- A compound reduction gear whose pin stands on a bridge over a motor's pinion, so the gear has to clear that bridge.
- Datum: underside of its lower teeth, z = 0.
- Pin 1.5 across, fixed, from a post 3.1 across with its top at z 3.4 up to a roof boss at z 10.35. Round the post, the bridge is 7.4 across up to z 1.5.
- Driver, at 9.75 centres: 10 teeth, module 0.35, 20 degrees, shift +0.25, tip diameter 4.38, z -0.4 to 1.8. Ratio 4.6:1; backlash 0.07, of which the driver gives 0.03.
- Driven wheel, on the driver's axis: 33 teeth, module 0.45, shift -0.03, tip diameter 15.54, z 7.1 to 10.1. Ratio 3.3:1; backlash 0.08, of which the wheel gives 0.07.
- Also on that axis, a pinion 7.5 across fills z 1.8 to 7.1.
- 20 N on the upper teeth at stall; 660 rpm.
- Damp air, grease; 200,000 a year.

The bridge takes the space where a hub would normally sit, so the gear becomes a hat. Its brim carries the 46 lower teeth, 1.4 wide, and its crown rests on the post at z 3.4.

The whole bore lies above that point. It is 6.7 long on a 1.5 pin, about 4.5 diameters, which keeps the gear upright although its two tooth loads act far apart.

Inside, the hat is 7.6 across at the crown and widens by 6 degrees, leaving 0.3 mm round the bridge. Outside, it stays about 5.2 mm from its axis at most, clear of the neighbouring 7.5 mm pinion. The crown is 1.2 thick, with rounded corners where it meets the sides.

The upper pinion has 10 teeth of module 0.45, 5.67 across. PA6 is moulded with both rows of teeth and the bore in one half, so that they run true. The other half cores the hat and feeds the brim through three gates in shallow wells.

The model, in build123d:

```python
"""Second gear."""

import math
from collections import namedtuple
from build123d import *

DRAFT = 0.5
Mesh = namedtuple("Mesh", "module pinion wheel centres shift pinion_addendum wheel_addendum pinion_thinning backlash")
PIN_CENTRES = 9.75
MESH_2 = Mesh(0.35, 10, 46, PIN_CENTRES, 0.25, 1, 0.85, 0.03, 0.07)
MESH_3 = Mesh(0.45, 10, 33, PIN_CENTRES, 0.2, 1.1, 0.8, 0.01, 0.08)
PRESSURE_ANGLE, TIP_ROOM = 20, 0.13
GEAR_BORE = 1.53
ROOT_R = 0.3  # inside corners of the mouldings
GATE_D, GATE_STUB, GATE_WELL_D, GATE_WELL_DEPTH = 0.6, 0.2, 1.5, 0.3  # each gear is fed by three pin gates, which break off in wells
GATE_R = {"first": 3, "second": 5.2, "third": 3.6, "output": 4.3}
GEAR_2_Z, GEAR_2_W, GEAR_2_TOP = 23.7, 1.4, 33.8
HAT_D, HAT_BORE, HAT_Z, HAT_T, HAT_DRAFT = 9.8, 7.6, 27.1, 1.2, 6  # gear 2 is a low hat over the bridge, with a long bore
BOTTOM = (Align.CENTER, Align.CENTER, Align.MIN)
TOP = (Align.CENTER, Align.CENTER, Align.MAX)


def hanging(z):
    """A plane at height z that faces down."""
    return Plane((0, 0, z), x_dir=(1, 0, 0), z_dir=(0, 0, -1))


def edges_at(part, z):
    """The edges that lie level at height z."""
    return ShapeList(e for e in part.edges() if all(abs((e @ t).Z - z) < 0.001 for t in (0, 0.5, 1)))


def circles_at(part, z, *diameters):
    """The circular edges of these diameters at height z."""
    return [e for e in edges_at(part, z).filter_by(GeomType.CIRCLE) if any(abs(2 * e.radius - d) < 0.05 for d in diameters)]


def lean(height, angle=DRAFT):
    """What a drafted wall moves in over this height."""
    return height * math.tan(math.radians(angle))


def involute(angle):
    return math.tan(angle) - angle


def toothed(module, teeth, shift, thinning, tip, root, turn=0.0):
    """An involute gear's outline between the radii tip and root, with round roots; the first tooth stands `turn` pitches from +x."""
    angle = math.radians(PRESSURE_ANGLE)
    pitch_r = module * teeth / 2
    base = pitch_r * math.cos(angle)
    half = lambda r: (math.pi / 2 + 2 * shift * math.tan(angle)) / teeth - thinning / (2 * pitch_r) + involute(angle) - involute(math.acos(min(base / r, 1)))
    at = lambda r, a: Vector(r * math.cos(a), r * math.sin(a))
    foot, step, edges = root + 0.3 * module, 2 * math.pi / teeth, []
    start = max(base, foot)
    for k in range(teeth):
        mid = (k + turn) * step
        for side in (-1, 1):
            edges.append(Edge.make_three_point_arc(*(at(r, mid + side * half(r)) for r in (start, 0.55 * start + 0.45 * tip, tip))))
            if foot < base:
                edges.append(Edge.make_line(*(at(r, mid + side * half(r)) for r in (foot, base))))
        edges.append(Edge.make_three_point_arc(at(tip, mid - half(tip)), at(tip, mid), at(tip, mid + half(tip))))
        edges.append(Edge.make_three_point_arc(at(foot, mid + half(foot)), at(root, mid + step / 2), at(foot, mid + step - half(foot))))
    return Face(Wire(edges))


def wheel_shift(mesh):
    angle, teeth = math.radians(PRESSURE_ANGLE), mesh.pinion + mesh.wheel
    working = math.acos(mesh.module * teeth / 2 * math.cos(angle) / mesh.centres)
    return (involute(working) - involute(angle)) * teeth / (2 * math.tan(angle)) - mesh.shift


def pinion_tip(mesh):
    return mesh.module * (mesh.pinion / 2 + mesh.shift + mesh.pinion_addendum)


def wheel_tip(mesh):
    return mesh.module * (mesh.wheel / 2 + wheel_shift(mesh) + mesh.wheel_addendum)


def pinion(mesh, turn=0.5, room=TIP_ROOM):
    return toothed(mesh.module, mesh.pinion, mesh.shift, mesh.pinion_thinning, pinion_tip(mesh), mesh.centres - wheel_tip(mesh) - room, turn)


def wheel(mesh, turn=0.0):
    return toothed(mesh.module, mesh.wheel, wheel_shift(mesh), mesh.backlash - mesh.pinion_thinning, wheel_tip(mesh), mesh.centres - pinion_tip(mesh) - TIP_ROOM, turn)


def gate_places(gear):
    return [Vector(GATE_R[gear], 0).rotate(Axis.Z, angle) for angle in (0, 120, -120)]


def gate_wells(gear, face):
    """Three wells in a face, given as a plane that looks into the gear; what is left of each gate stays below the face."""
    with BuildPart() as wells:
        with Locations(*[face.location * Pos(place) for place in gate_places(gear)]):
            Cone(GATE_WELL_D / 2, GATE_WELL_D / 2 - lean(GATE_WELL_DEPTH, 20), GATE_WELL_DEPTH, align=BOTTOM)
            with Locations((0, 0, GATE_WELL_DEPTH)):
                Cylinder(GATE_D / 2, GATE_STUB, align=TOP, mode=Mode.SUBTRACT)
    return wells.part


ceiling, height = HAT_Z - GEAR_2_Z, GEAR_2_TOP - GEAR_2_Z
crown = ceiling + HAT_T
with BuildPart() as gear:
    extrude(wheel(MESH_2), amount=GEAR_2_W, dir=(0, 0, 1))
    with Locations((0, 0, GEAR_2_W)):
        Cone(HAT_D / 2 + lean(crown - GEAR_2_W, HAT_DRAFT), HAT_D / 2, crown - GEAR_2_W, align=BOTTOM)
    fillet(gear.edges().group_by(Axis.Z)[-1], 0.6)
    Cone(HAT_BORE / 2 + lean(ceiling, HAT_DRAFT), HAT_BORE / 2, ceiling, align=BOTTOM, mode=Mode.SUBTRACT)
    fillet(circles_at(gear, ceiling, HAT_BORE) + circles_at(gear, GEAR_2_W, HAT_D + 2 * lean(crown - GEAR_2_W, HAT_DRAFT)), ROOT_R)
    extrude(Pos(0, 0, crown) * pinion(MESH_3), amount=height - crown, dir=(0, 0, 1))
    with Locations(hanging(ceiling)):
        CounterSinkHole(GEAR_BORE / 2, GEAR_BORE / 2 + 0.3, height - ceiling, 90)
    add(gate_wells("second", Plane.XY), mode=Mode.SUBTRACT)

result = gear.part
```
